- Stands over a sweeper's electronics, carries its lidar, and catches the top cover when someone leans on it.
- Datum: centreline x 0; y 340 from the nose; heights from the tray it stands on.
- Tray: M5 threads at x ±259, y 318 and 362.
- Lidar mast: four M5 screws at x ±52, y 323 and 357, on a level face at height 184. A cable comes up in the middle.
- Two cover ribs at x ±78 come down on that face: up to 1,000 N, possibly on one rib.
- Electronics reach x 195 at height 48.
- The hood is lowered over everything. At heights 183–188 its opening narrows to x ±105.
- Indoors, dry. 1,500 a year.

The hood's opening rules out upright legs: their feet stand at x 259, but the top must pass within 105. So the legs slope inward from x 245 at the tray to 92 under the top. They pass the electronics' corner with 7 mm to spare.

One strip of S235, 4 mm thick and 70 mm wide, with four bends, does it all. A welded frame would need a fixture for the same shape.

The worst case is all 1,000 N on one rib. The uneven part of it loads the feet with ±159 N, and over the 167 mm from foot to rib that bends the strip with 27 N m. The tray keeps the feet from spreading, so the even part adds at most 500 N × 14 mm = 7 N m. The section has 187 mm³, so this makes about 180 MPa, against 235 MPa yield.

The 4 mm top also takes the mast's M5 threads directly. A 20 mm hole in its middle lets the lidar's cable through with room to bend.

The part in build123d (millimetres):

```python
"""Top bridge. It stands on the tray, which ties its feet, and carries the lidar and whoever leans on the top cover. Here z counts from the floor: the tray's top lies at z 391."""

import math
from build123d import *

CUT = Mode.SUBTRACT
sin, cos, tan = (lambda angle, f=f: f(math.radians(angle)) for f in (math.sin, math.cos, math.tan))
PLAN = Plane.XY
FRONT = Plane.XZ
TAPPED = 4
FRAME_TOP = 387
TRAY_Z = FRAME_TOP + TAPPED
BRIDGE_Y = 340
BRIDGE_W = 70
BRIDGE_Z = 575
BRIDGE_XS = (92, 245, 270)
BRIDGE_SCREWS = [(259, BRIDGE_Y - 22), (259, BRIDGE_Y + 22)]
MAST_SCREWS = [(52, BRIDGE_Y - 17), (52, BRIDGE_Y + 17)]


def outline(corners, inset=0.0):
    """A closed wire through corners (x, y, radius), moved inward by inset."""
    pts = [Vector(c[0], c[1]) for c in corners]
    hand = math.copysign(1, sum(a.cross(b).Z for a, b in zip(pts, pts[1:] + pts[:1])))
    stops = []
    for k, p in enumerate(pts):
        a, b = (p - pts[k - 1]).normalized(), (pts[(k + 1) % len(pts)] - p).normalized()
        bend = math.atan2(a.cross(b).Z, a.dot(b))
        p = p + Vector(-a.Y - b.Y, a.X + b.X) * (hand * inset / (1 + a.dot(b)))
        r = max(corners[k][2] - inset * hand * math.copysign(1, bend), 0.3) if len(corners[k]) > 2 and corners[k][2] else 0
        reach = r * math.tan(abs(bend) / 2)
        stops.append((p - a * reach, p + (b - a).normalized() * (r / math.cos(bend / 2) - r), p + b * reach) if r else (p,))
    edges = []
    for here, there in zip(stops, stops[1:] + stops[:1]):
        if len(here) == 3:
            edges.append(Edge.make_three_point_arc(*here))
        if (there[0] - here[-1]).length > 1e-5:
            edges.append(Edge.make_line(here[-1], there[0]))
    return Wire(edges)


def both(half):
    """Points on the left, and their mirror images on the right."""
    return half + [(-c[0], *c[1:]) for c in half[::-1] if c[0]]


def region(corners, inset=0.0):
    face = Face(outline(corners, inset))
    return face if face.normal_at().Z > 0 else -face


def strip(points, thickness, radius):
    """The section of a bent sheet: the points lie on one face, the metal to their left."""
    pts, near, far = [Vector(*p) for p in points], [], []
    for k, p in enumerate(pts):
        a = (p - pts[k - 1] if k else pts[1] - p).normalized()
        b = (pts[k + 1] - p).normalized() if k + 1 < len(pts) else a
        q = p + Vector(-a.Y - b.Y, a.X + b.X) * (thickness / (1 + a.dot(b)))
        radii = (0, 0) if k in (0, len(pts) - 1) else (radius + thickness, radius) if a.cross(b).Z > 0 else (radius, radius + thickness)
        near.append((p.X, p.Y, radii[0]))
        far.append((q.X, q.Y, radii[1]))
    return near + far[::-1]


def prism(plane, corners, low, high, inset=0.0):
    return Solid.extrude(plane.offset(low) * region(corners, inset), plane.z_dir * (high - low))


def pins(plane, spots, d, low, high, draft=0.0):
    """Cylinders on a plane; with draft they are d across at low and widen toward high."""
    places = [Plane(plane.location * Pos(x, y, low)) for x, y in spots]
    return [Solid.make_cone(d / 2, d / 2 + (high - low) * tan(draft), high - low, p) if draft else Solid.make_cylinder(d / 2, high - low, p) for p in places]


def holes(plane, spots, d, low, high, draft=0.0):
    add(pins(plane, spots, d, low, high, draft), mode=CUT)


(knee, heel, toe), under_top = BRIDGE_XS, BRIDGE_Z - TAPPED
with BuildPart() as bridge:
    add(prism(FRONT, strip(both([(toe, TRAY_Z), (heel, TRAY_Z), (knee, under_top)])[::-1], TAPPED, TAPPED), -BRIDGE_Y - BRIDGE_W / 2, -BRIDGE_Y + BRIDGE_W / 2))
    holes(PLAN, both(BRIDGE_SCREWS), 5.5, TRAY_Z, TRAY_Z + TAPPED)
    holes(PLAN, both(MAST_SCREWS), 5, under_top, BRIDGE_Z)
    holes(PLAN, [(0, BRIDGE_Y)], 20, under_top, BRIDGE_Z)  # the lidar's lead

result = bridge.part
```
